- Job: to hold the ceramic bush that steadies a pump shaft low in the coolant, true to the casing.
- Datum: the lower face of a 1 mm stainless plate, 76 mm across, with a 21.1 mm hole in its middle. The plate belongs to a casing chamber whose 77.5 mm spigot sets the true axis. Welding the chamber together may shift the hole.
- Bush: 18.94 mm outside, 14 mm bore, 6 mm high, with 0.7 mm chamfers outside. It stands from 1 to 7 mm. It is brittle, can't be pressed in, and must never come loose.
- Shaft: a 13.93 mm ring turns in the bush and sticks out at both ends.
- Flow: coolant comes inward between vanes that start about 17 mm from the axis, then rises into an eye of 28.8 mm bore at 6.9 mm.
- Side load 30 N, 5 to 60 °C.
- 8,000 a year.

A brittle bush must sit true to a welded chamber and stay there. The housing is a small cup turned from 304 tube, which welds to the stainless plate. Its seat is bored only after welding, from the chamber's spigot, so weld distortion doesn't reach the bush.

- **Spigot:** 21 mm across and 1 mm long, it fills the plate's hole. The 22 mm body above rests on the plate.
- **Seat:** 19 mm bore leaves 0.03 mm a side for epoxy, so nothing squeezes the ceramic.
- **Floor:** the 15.5 mm hole clears the turning ring by about 0.8 mm a side and leaves a ledge under the bush.
- **Rim:** the wall is 1.5 mm thick, but thins to 0.5 mm from 6 mm up. That part is rolled over the bush's chamfer and holds it even if the epoxy fails.
- **Outside:** 22 mm leaves about 6 mm to the vanes, and the 20 mm rim leaves at least 4.4 mm a side in the eye for the flow.

The model, in OpenSCAD:

```openscad
// Bearing housing.

$fn = 96;

PLATE_T = 1;
GUIDE_HOLE = 15.5;
BUSH_D = 19;
BUSH_H = 6;
BUSH_EDGE = 0.7;
HOUSING_D = 22;
HOUSING_SPIGOT = 21;
HOUSING_RIM = 0.5;
HOUSING_NECK = 6;

// A cup with a spigot for its plate and a floor for the bush; rim: its thin top, from outside to inside.
module housing(rim) {
    rotate_extrude()
        polygon(concat([
            [BUSH_D / 2, PLATE_T],
            [GUIDE_HOLE / 2, PLATE_T],
            [GUIDE_HOLE / 2, 0],
            [HOUSING_SPIGOT / 2, 0],
            [HOUSING_SPIGOT / 2, PLATE_T],
            [HOUSING_D / 2, PLATE_T],
            [HOUSING_D / 2, HOUSING_NECK],
            [BUSH_D / 2 + HOUSING_RIM, HOUSING_NECK]
        ], rim));
}

// the rim is rolled over the bush's chamfer
r = BUSH_D / 2;
top = PLATE_T + BUSH_H;
across = HOUSING_RIM / sqrt(2);

housing([
    [r + HOUSING_RIM, top - BUSH_EDGE + HOUSING_RIM * tan(22.5)],
    [r - BUSH_EDGE + across, top + across],
    [r - BUSH_EDGE, top],
    [r, top - BUSH_EDGE]
]);
```
